Design the rear cover of a servo motor's wiring room. It is taken off to reach the angle sensor. The datum is the rear shield's back face, and distances run outward.

- The shield is 92 mm square, its corners on a 110 mm circle. Its mouth is 81 x 84 mm.
- A gasket 1.5 mm thick lies in a bed 1.15 mm deep, 88.6 x 90.4 mm with corners on 108.4 mm. The cover must seat on the metal outside that bed.
- Four M4 threads on a 50 x 80 mm rectangle start 1.15 mm inside the datum and are 10 mm deep. They lie in 8 mm bosses that stand into the mouth. The gasket passes inside the screws, and reaches 5.35 mm from their axes.
- A fixed cone in the middle stands out 12.5 mm, 49 mm across at the datum and 28 at its top. Loose leads round it need about 6 mm.
- The cover may stand out 20 mm at most.
- It is hosed down: IP65. 4,000 a year.

Only the middle needs height. The cover is therefore 11 mm deep, with a 75 mm round boss that rises another 6.5. With a top 2.5 to 3 mm thick the ceiling is at 8 mm over the leads and 14.5 mm over the cone, which clears it by 2 mm.

I die cast it in A380: the hollow, boss and screw counterbores come from the tool with their draft. The counterbores are 5 mm deep, so M4 cap heads 4 mm high lie below the surface.

Four lips, 16 mm wide, reach 3 mm into the shield's mouth with about 0.4 mm of play. They locate the cover while the screws are started.

The sealing face is milled flat, because it must meet the metal rim and press the gasket evenly. The cutter goes round a cross-shaped area that holds the lips, which stay as cast. The screw holes are then drilled through at 4.5 mm.

CAD program (CadQuery, mm):

```python
"""Cover. z = 0 is the rear shield's back face; outward is -z, and the lips point toward +z."""

import math
import cadquery as cq

FRAME = 92
DRAFT = 1.5
STOCK = 0.5  # on the castings' machined faces
M4_CLEAR = 4.5
ROOM = (81, 84)
ROOM_CORNER_D = 103.8
FLOOR_R = 0.8
COVER_T, COVER_FLATS, COVER_CORNER_D, COVER_EDGE_R = 11, 91.4, 108.6, 1.2
DOME_D, DOME_H, DOME_ROOT_R, DOME_EDGE_R = 75, 6.5, 1.5, 0.8
RECESS_D, RECESS_H = 60, 0.5
COVER_SCREWS, SINK_D, SINK_H = (50, 80), 8, 5
COVER_WALL, LIP_W, LIP_T, LIP_H, LIP_PLAY = 3, 16, 2.5, 3, 0.35
LIP_CROSS = (ROOM[0] - 0.6, ROOM[1] - 0.6, LIP_W + 3)  # the cross round the lips that stays as cast when the face is milled


def lean(height, angle):
    """What a diameter gains over that height of draft."""
    return 2 * height * math.tan(math.radians(angle))


def half_section(*corners):
    """The section of a round piece, from corners (diameter, z) or (diameter, z, radius)."""
    points = [(c[0] / 2, c[1]) for c in corners]
    sketch = cq.Sketch().polygon(points + points[:1])
    for d, z, radius in (c for c in corners if len(c) == 3):
        corner = cq.selectors.NearestToPointSelector((d / 2, z, 0))
        sketch = sketch.reset().vertices(corner).fillet(radius)
    return sketch.reset()


def frame_outline(flats, corner_d, blend):
    """A square whose corners are turned off."""
    return cq.Sketch().rect(flats, flats).circle(corner_d / 2, mode="i").reset().vertices().fillet(blend).reset()


def drafted(outline, z, height, angle):
    """A prism along z, up or down from its outline, that narrows by the draft angle."""
    return cq.Workplane("XY", origin=(0, 0, z)).placeSketch(outline).extrude(height, taper=angle)


def revolved(*corners):
    return cq.Workplane("XZ").placeSketch(half_section(*corners)).revolve(360, (0, 0, 0), (0, 1, 0))


COVER_HOLES = [(sx * COVER_SCREWS[0] / 2, sy * COVER_SCREWS[1] / 2) for sx, sy in ((1, 1), (-1, 1), (-1, -1), (1, -1))]


def cover_casting():
    top, ceiling = -COVER_T - DOME_H, COVER_WALL - COVER_T
    room = (
        cq.Sketch()
        .rect(ROOM[0] - 2, ROOM[1] - 2)
        .circle(ROOM_CORNER_D / 2 - 1, mode="i")
        .push(COVER_HOLES)
        .circle(SINK_D / 2 + 2, mode="s")
        .reset()
        .clean()
        .vertices()
        .fillet(1.5)
        .reset()
    )
    hollow = drafted(room, STOCK, ceiling - STOCK, 2 * DRAFT).faces("<Z").edges().fillet(FLOOR_R)

    outline = frame_outline(COVER_FLATS, COVER_CORNER_D, 2)
    cover = drafted(outline, STOCK, -COVER_T - STOCK, DRAFT).faces("<Z").edges().fillet(COVER_EDGE_R)
    cover = cover.union(revolved(
        (0, 1 - COVER_T), (DOME_D + 6, 1 - COVER_T), (DOME_D + 6, -COVER_T), (DOME_D, -COVER_T, DOME_ROOT_R), (DOME_D - lean(DOME_H, 5), top, DOME_EDGE_R),
        (RECESS_D + RECESS_H, top), (RECESS_D, top + RECESS_H), (0, top + RECESS_H)))
    cover = cover.cut(hollow)
    inside = DOME_D - 2 * COVER_WALL
    cover = cover.cut(revolved(
        (0, 0), (inside + 6, 0), (inside + 6, ceiling), (inside, ceiling, 2), (inside - lean(DOME_H, 5), top + COVER_WALL, 1.5), (0, top + COVER_WALL)))

    # Four lips pilot it in the rear shield's mouth
    lip_outline = cq.Sketch().rect(LIP_T + 1, LIP_W).vertices().fillet(1).reset()
    lip = drafted(lip_outline, ceiling - 1, LIP_H + 1 - ceiling, 2)
    reach = [side / 2 - LIP_PLAY - LIP_T / 2 - 0.2 for side in ROOM]
    for k in range(4):
        cover = cover.union(lip.translate((reach[k % 2], 0, 0)).rotate((0, 0, 0), (0, 0, 1), 90 * k))

    sink = revolved((0, -COVER_T - 1), (SINK_D + 0.3, -COVER_T - 1), (SINK_D, SINK_H - COVER_T, 0.5), (0, SINK_H - COVER_T))
    for x, y in COVER_HOLES:
        cover = cover.cut(sink.translate((x, y, 0)))
    return cover


milled = (
    cq.Workplane("XY")
    .rect(FRAME, FRAME)
    .extrude(2 * STOCK)
    .cut(cq.Workplane("XY").rect(LIP_CROSS[0], LIP_CROSS[2]).extrude(2 * STOCK))
    .cut(cq.Workplane("XY").rect(LIP_CROSS[2], LIP_CROSS[1]).extrude(2 * STOCK))
)
screw_holes = cq.Workplane("XY").pushPoints(COVER_HOLES).circle(M4_CLEAR / 2).extrude(COVER_T, both=True)

result = cover_casting().cut(milled).cut(screw_holes)
```
